The wearer of a powered belt feels one thing at his back, and it is this pad. A drive pack of about 2 kg hangs on the belt's outside.

The pad lies on a plastic stiffener inside the belt. That face is flat for 47 mm to each side of the middle, then curves forward at a radius of 119.5. Take the pack's centre as datum. The stiffener has its middle there, and is 170 wide, measured round the curve, and 116 high. Four screw heads, 7.6 across and 2.2 high, stand out of the stiffener at 44 mm to each side and 50 mm up and down. The belt's top edge is 66 mm up, and its lower edge 62 mm down.

The pad must cover the heads and come off by hand, for washing and to reach the screws. It will meet sweat and daily use. Quantity: 200 a year.

Comfort needs a soft layer deep enough to bury the screw heads. Foam 10 mm thick leaves 7.8 over them.

The heads reach 48 mm to each side and 54 mm up and down. A patch 180 x 136 covers them with at least 5 mm to spare. I set its middle 9 mm above the pack's centre, so it reaches 77 mm up. That is 11 past the belt's top edge, which then bears on foam and not on the back. At the bottom it stops 59 mm down, inside the belt.

The stiffener sets the width, not the heads. It is 170 wide, so a square patch of 136 would leave over 15 mm of hard plastic, with its edge, bare against the back at each end of the pad. At 180 wide the pad covers the stiffener with at least 5 mm to spare at each side.

The pad is cut flat with a steel-rule die, which suits thick foam, and it bends round the stiffener by itself. The corners have a radius of 8, so they don't lift when the belt is put on. Nothing pierces it: hook-and-loop tape on the back is enough to hold it, and it peels off by hand.

CAD program (build123d, mm):

```python
"""Lumbar pad, drawn bent as it is worn. z is the height above the ground, with the pack's centre at 927; y points forward."""

import functools
import math
from build123d import *

WAIST_HALF, WAIST_BACK, WAIST_FRONT, BACK_R, FRONT_R = 172, -132, 122, 125, 100  # over the cloth
BELT_T = 4
PAD_W, PAD_H, PAD_T, PAD_Z, PAD_CORNER = 180, 136, 10, 936, 8
STIFFENER_T = 1.5


def polar(r, degrees):
    return (r * math.cos(math.radians(degrees)), r * math.sin(math.radians(degrees)))


BACK_CORNER = (WAIST_HALF - BACK_R, WAIST_BACK + BACK_R)


def block(x0, x1, y0, y1, z0, z1):
    return Solid.make_box(x1 - x0, y1 - y0, z1 - z0, Plane((x0, y0, z0)))


@functools.cache
def waist(grow=0.0, z0=780, z1=1080):
    """The upright body round which the belt lies; grow 0 is the belt's outside."""
    with BuildPart(mode=Mode.PRIVATE) as part:
        with BuildSketch(Plane.XY.offset(z0)) as plan:
            with Locations((0, (WAIST_BACK + WAIST_FRONT) / 2)):
                Rectangle(2 * (WAIST_HALF + grow), WAIST_FRONT - WAIST_BACK + 2 * grow)
            fillet(plan.vertices().group_by(Axis.Y)[0], BACK_R + grow)
            fillet(plan.vertices().group_by(Axis.Y)[-1], FRONT_R + grow)
        extrude(amount=z1 - z0)
    return part.part.solid()


def patch(r, width, height, corner):
    """A rounded patch that is rolled to the radius r about z, its middle on +y."""
    wires = []
    for d in (r / 2, 2 * r):
        half, round_ = width / 2 / r, corner / r
        spot = lambda a, z: Vector(d * math.tan(a), d, z)
        edges, last = [], None
        for sx, sz, start in ((1, 1, 0), (-1, 1, 90), (-1, -1, 180), (1, -1, 270)):
            arc = [spot(sx * (half - round_) + polar(round_, a)[0], sz * (height / 2 - corner) + polar(corner, a)[1]) for a in range(start, start + 91, 15)]
            edges += [Edge.make_line(last, arc[0])] if edges else []
            edges.append(Edge.make_spline(arc, parameters=list(range(7))))
            last = arc[-1]
        wires.append(Wire([*edges, Edge.make_line(last, edges[0] @ 0)]))
    return Solid.make_loft(wires, ruled=True)


def lumbar(grow0, grow1, width, height, z, corner):
    """A rounded patch inside the belt's back, between two depths."""
    flat, r = BACK_CORNER[0], BACK_R + (grow0 + grow1) / 2
    end = patch(r, 2 * (width / 2 - flat), height, corner).moved(Pos(*BACK_CORNER, z) * Rot(0, 0, 180)) & block(flat, 300, -400, 0, 0, 1200)
    return (waist(grow1) - waist(grow0)) & block(-flat, flat, -300, -60, z - height / 2, z + height / 2).fuse(end, end.mirror(Plane.YZ))


@functools.cache
def make_lumbar_pad():
    with BuildPart() as part:
        add(lumbar(-BELT_T - STIFFENER_T - PAD_T, -BELT_T - STIFFENER_T, PAD_W, PAD_H, PAD_Z, PAD_CORNER))
    return part.part


result = make_lumbar_pad()
```
